- Shaft of a flat brushless motor in a robot gripper: 3,200 rpm, 0.137 N m at most.
- Datum: the lower face of the bearings, with heights upward.
- Two 695 bearings (5 × 13 × 4 mm) fill 0 to 8.
- A sun gear with a 4.985 mm bore sits from 8 to 12.4.
- The rotor bell has a 9 mm bore from -10.1 to -6.8, and must not slip.
- From -4.5 to 0 the shaft passes through a tube of 11 mm bore.
- An encoder magnet, 6 mm across and 2.5 mm thick, magnetised across its diameter, turns with the shaft. Its face is level with the bell's lower end and looks at a sensor below.
- The motor is enclosed and dry; 500 shafts a year.

The magnet decides the material. Ordinary steel around it would short its field, and 303 is practically non-magnetic and turns well.

One 5 mm journal, 12.4 mm long, carries both bearings and the sun gear, so a single ground diameter keeps the gear true to the bearings. It ends at a 7 mm shoulder for the lower inner ring. The 7 mm body passes through the tube with 2 mm to spare all round.

The bell's seat is 9.03 mm, a press of 0.03 mm, and a 10.5 mm collar sets how far the bell goes on. The collar is 1 mm thick and stops 1.3 mm short of the tube. In the lower end a 6.05 mm pocket, 2.5 mm deep, takes the magnet flush, with glue. That leaves a 1.5 mm wall under the press fit.

CAD program (FreeCAD, mm):

```python
"""Rotor shaft. Z points up, and the lower face of the bearings lies at z = 29.5."""

import FreeCAD as App
import Part
from FreeCAD import Vector

PRESS = 0.02  # interference on a diameter up to 6; half as much again above
SIDE = 0.1
LEAD_IN = 0.3
BELL_Z = 19.4
WEB_TOP = 22.7
SHAFT_SEAT_D, SHAFT_COLLAR_D, SHAFT_BODY_D = 9, 10.5, 7
MAGNET_H = 2.5
MAGNET_POCKET = 6.05
PLATE_TOP = 37.5
ROTOR_BEARING = (5, 13, 4)  # 695
ROTOR_BEARING_Z = PLATE_TOP - 2 * ROTOR_BEARING[2]
THRUST_T = 0.5
GEAR_W = 3.8
RING_Z = PLATE_TOP + THRUST_T
GEAR_Z = RING_Z + SIDE


def tight(d):
    return d + (PRESS if d <= 6 else 1.5 * PRESS)


def section(corners):
    """Half the section of a turned piece, from corners (diameter, z)."""
    points = [Vector(d / 2, 0, z) for d, z in corners]
    return Part.Face(Part.makePolygon(points + points[:1]))


seat, journal, top = tight(SHAFT_SEAT_D), ROTOR_BEARING[0], GEAR_Z + GEAR_W
profile = section([
    (0, BELL_Z + MAGNET_H),
    (MAGNET_POCKET, BELL_Z + MAGNET_H),
    (MAGNET_POCKET, BELL_Z),
    (seat - 2 * LEAD_IN, BELL_Z),
    (seat, BELL_Z + LEAD_IN),
    (seat, WEB_TOP),
    (SHAFT_COLLAR_D, WEB_TOP),
    (SHAFT_COLLAR_D, WEB_TOP + 1),
    (SHAFT_BODY_D, WEB_TOP + 1),
    (SHAFT_BODY_D, ROTOR_BEARING_Z),
    (journal, ROTOR_BEARING_Z),
    (journal, top - LEAD_IN),
    (journal - 2 * LEAD_IN, top),
    (0, top),
])
shaft = profile.revolve(Vector(0, 0, 0), Vector(0, 0, 1), 360)

result = shaft
Part.show(result)
```
